This part holds a 1 kg projector lens in the projector's bayonet socket.
- Datum: the socket's seating face; distances run rearward, angles clockwise from the top, seen from the front.
- Socket: centres a 76.4 mm spigot; springs pull on the front faces of three lugs, 10.8 mm behind the seat and 83 mm across. The lugs start at 8°, 128° and 248° and span 33°, 43° and 33°.
- The socket's catch rides up a 30° ramp from 62° and drops 1.3 mm at 72°.
- The installer lines up a mark at the top, through a 100 mm opening.
- Lens body: a 46 mm register and a flat flange, 71.4 mm across, whose rear face lies 8.5 mm behind the seat, under a 0.5 mm shim. Four M2.5 screws on 28.3 mm radius at 45°, 135°, 225° and 300°.
- A 71.5 mm barrel turns just ahead of that flange.
- Tipping moment 10 N m, twist 5 N m; warm, dry air.
- 4,000 a year.

Lugs, pads, ramp and index boss in one piece call for moulding, in PBT-GF30 for stiffness in warm air. A slide draws out from under each lug.

With 10 N m of tipping over a lever of about 70 mm, one lug may carry 143 N. Its root is 22 mm long and 2.7 mm thick, so 143 N × 1.65 mm gives about 9 MPa.

Three raised pads and the catch block share the seating plane, 1.3 mm behind the flange. A 3 mm web takes the lens body, centred on its register with 0.06 mm a side. Its four holes hold 3 mm brass bushes, so the screws clamp through metal and the plastic can't creep under them.

The hood's bore, 72.3 mm and wider toward the front, clears the turning barrel. The index boss carries a recess for a dot and is cored from behind, which keeps the thick section from sinking.

The part in FreeCAD (millimetres):

```python
"""Mount.

z runs rearward from the lens's front face, so the socket's seating face lies at z = 144.5. The top is at +X.
"""

import FreeCAD as App
import Part
from FreeCAD import Vector
from math import cos, hypot, radians, sin, tan

THIRDS = (0, 120, 240)
DRAFT = 1
LEAN = 0.01  # the least draft, as a slope
BLEND = 0.5  # inside corners of the mouldings
CAM_REAR = 151
BARREL_REAR = CAM_REAR
WALL = 2
SHEET = 0.5
REGISTER_R = 23
REGISTER_PLAY = 0.06
SHIM_Z = BARREL_REAR + WALL
BOLT_R = 28.3
BOLTS = (45, 135, 225, 300)
MOUNT_FRONT, MOUNT_REAR, MOUNT_BORE_R, HOOD_R, SPIGOT_R = 134.7, 158, 36.15, 38.6, 38.2
FLANGE_FRONT, FLANGE_REAR, FLANGE_R = 141, 143.2, 44.3
BUSH_D, BUSH_L = 4, 3  # brass bushes carry the screws' load through the web
WEB_FRONT, WEB_REAR = SHIM_Z + SHEET, SHIM_Z + SHEET + BUSH_L
LUG_AT, LUG_R, LUG_FRONT, RAMP_SWEEP = 8, 41.5, 155.3, 5
LUG_SWEEPS = (33, 43, 33)  # the wide lug lets the lens in one way only
PAD_AT, PAD_SWEEP, PAD_R, PAD_H, CATCH_AT, CATCH_SWEEP, CATCH_RAMP = 81, 25, 44, 1.3, 62, 10, 30
INDEX_W, INDEX_TOP_W, INDEX_CORNER, INDEX_FRONT, INDEX_R, DOT_R, DOT_D = 9, 5, 2.2, 137.8, 45, 42, 2.6
POCKET_R, POCKET_D, POCKET_DEPTH = 41.5, 3.2, 3.6  # cores the index boss out from behind
PIN_HOLES, MARK_R, ARROW_AT = (-14, 68), 41.3, -61

AXIS = (Vector(0, 0, 0), Vector(0, 0, 1))


def polar(r, angle):
    return (r * cos(radians(angle)), r * sin(radians(angle)))


def outline(points, z=0):
    """A closed wire at height z: (x, y), or (x, y, radius) for a rounded corner."""
    corners = [Vector(point[0], point[1], z) for point in points]
    count = len(corners)
    starts, ends, arcs = [], [], []
    for i, corner in enumerate(corners):
        if len(points[i]) < 3:
            starts.append(corner)
            ends.append(corner)
            arcs.append(None)
            continue
        radius = points[i][2]
        back = (corners[i - 1] - corner).normalize()
        ahead = (corners[(i + 1) % count] - corner).normalize()
        half = back.getAngle(ahead) / 2
        start = corner + back * (radius / tan(half))
        end = corner + ahead * (radius / tan(half))
        middle = corner + (back + ahead).normalize() * (radius / sin(half) - radius)
        starts.append(start)
        ends.append(end)
        arcs.append(Part.Arc(start, middle, end).toShape())
    edges = []
    for i in range(count):
        if arcs[i]:
            edges.append(arcs[i])
        edges.append(Part.LineSegment(ends[i], starts[(i + 1) % count]).toShape())
    return Part.Wire(edges)


def section(points):
    """An outline in a plane through the axis: (r, z), or (r, z, radius) for a rounded corner."""
    return Part.Face(outline(points)).rotated(Vector(0, 0, 0), Vector(1, 0, 0), 90)


def bolt_places():
    return [polar(BOLT_R, angle) for angle in BOLTS]


def lug_face(r):
    return LUG_FRONT + 2 * LEAN * (r - SPIGOT_R)


def make_lug(sweep_angle):
    lug = section([(SPIGOT_R - 1, lug_face(SPIGOT_R - 1)), (LUG_R, lug_face(LUG_R)), (LUG_R - 0.05, MOUNT_REAR), (SPIGOT_R - 1, MOUNT_REAR)]).revolve(*AXIS, sweep_angle)
    # the nose that leads it behind the socket's spring
    nose = Part.Face(
        outline([(SPIGOT_R - 0.6, -0.5), (LUG_R + 2, -0.5), polar(LUG_R + 0.2, RAMP_SWEEP)], MOUNT_REAR)
    ).extrude(Vector(0, 0, -4))
    return lug.cut(nose)


outside = [(HOOD_R, MOUNT_FRONT), (HOOD_R + 0.2, FLANGE_FRONT, BLEND), (FLANGE_R - 0.04, FLANGE_FRONT), (FLANGE_R, FLANGE_REAR), (SPIGOT_R, FLANGE_REAR + 0.1, 2 * BLEND), (SPIGOT_R - 0.2, MOUNT_REAR - 0.5), (SPIGOT_R - 0.7, MOUNT_REAR)]
inside = [(MOUNT_BORE_R, MOUNT_REAR), (MOUNT_BORE_R - 0.1, WEB_REAR, 2 * BLEND), (REGISTER_R + REGISTER_PLAY + 0.03, WEB_REAR), (REGISTER_R + REGISTER_PLAY, WEB_FRONT), (MOUNT_BORE_R, WEB_FRONT, BLEND), (MOUNT_BORE_R + 0.2, MOUNT_FRONT)]
pad = section([(SPIGOT_R - 1, FLANGE_REAR), (PAD_R, FLANGE_REAR), (PAD_R - 0.1, FLANGE_REAR + PAD_H), (SPIGOT_R - 1, FLANGE_REAR + PAD_H)])

# the socket's catch rides up this block's ramp, and drops behind it
ramp = Part.Face(Part.makePolygon([
    Vector(0, 0, FLANGE_REAR + 0.1),
    Vector(0, PAD_H / tan(radians(CATCH_RAMP)), FLANGE_REAR + PAD_H + 0.1),
    Vector(0, 0, FLANGE_REAR + PAD_H + 0.1),
    Vector(0, 0, FLANGE_REAR + 0.1),
])).extrude(Vector(FLANGE_R, 0, 0))
catch = pad.revolve(*AXIS, CATCH_SWEEP).cut(ramp)

foot = MOUNT_BORE_R + 0.5


def boss(z):
    """The index boss's outline at height z, drawn in by the draft."""
    inset = (FLANGE_REAR - z) * tan(radians(DRAFT))
    slope = (INDEX_W - INDEX_TOP_W) / 2 / (INDEX_R - foot)
    near, far = foot + inset, INDEX_R - inset
    near_y, far_y = [INDEX_W / 2 - slope * (x - foot) - inset * hypot(1, slope) for x in (near, far)]
    corner = INDEX_CORNER - inset
    return outline([(near, -near_y), (far, -far_y, corner), (far, far_y, corner), (near, near_y)], z)


index = Part.makeLoft([boss(FLANGE_REAR), boss(INDEX_FRONT)], True, True)
index_face = min(index.Faces, key=lambda face: face.CenterOfMass.z)
index = index.makeFillet(2 * BLEND, index_face.Edges)

mount = section(outside + inside).revolve(*AXIS, 360)
additions = []
for angle, sweep_angle in zip(THIRDS, LUG_SWEEPS):  # lugs and seating pads
    additions.append(make_lug(sweep_angle).rotated(*AXIS, LUG_AT + angle))
    additions.append(pad.revolve(*AXIS, PAD_SWEEP).rotated(*AXIS, PAD_AT + angle))
additions += [catch.rotated(*AXIS, CATCH_AT), index]
mount = mount.multiFuse(additions).removeSplitter()

pocket_length = POCKET_DEPTH + 0.2
pocket = Part.makeCone(
    POCKET_D / 2,
    POCKET_D / 2 - pocket_length * tan(radians(DRAFT)),
    pocket_length,
    Vector(POCKET_R, 0, FLANGE_REAR + 0.2),
    Vector(0, 0, -1),
)
dot = Part.makeCylinder(DOT_D / 2, 0.3, Vector(DOT_R, 0, INDEX_FRONT))
arrow = (
    Part.Face(outline([(1.5, 0), (0, 1), (0, 0.4), (-1.5, 0.4), (-1.5, -0.4), (0, -0.4), (0, -1)], FLANGE_FRONT))
    .extrude(Vector(0, 0, 0.3))
    .translated(Vector(MARK_R, 0, 0))
    .rotated(*AXIS, ARROW_AT)
)
pins = [Part.makeCylinder(0.6, 1, Vector(*polar(MARK_R, angle), FLANGE_FRONT)) for angle in PIN_HOLES]
bushes = [Part.makeCylinder(BUSH_D / 2, BUSH_L, Vector(x, y, WEB_FRONT)) for x, y in bolt_places()]
for tool in [pocket, dot, arrow] + pins + bushes:
    mount = mount.cut(tool)

result = mount.removeSplitter()
Part.show(result)
```
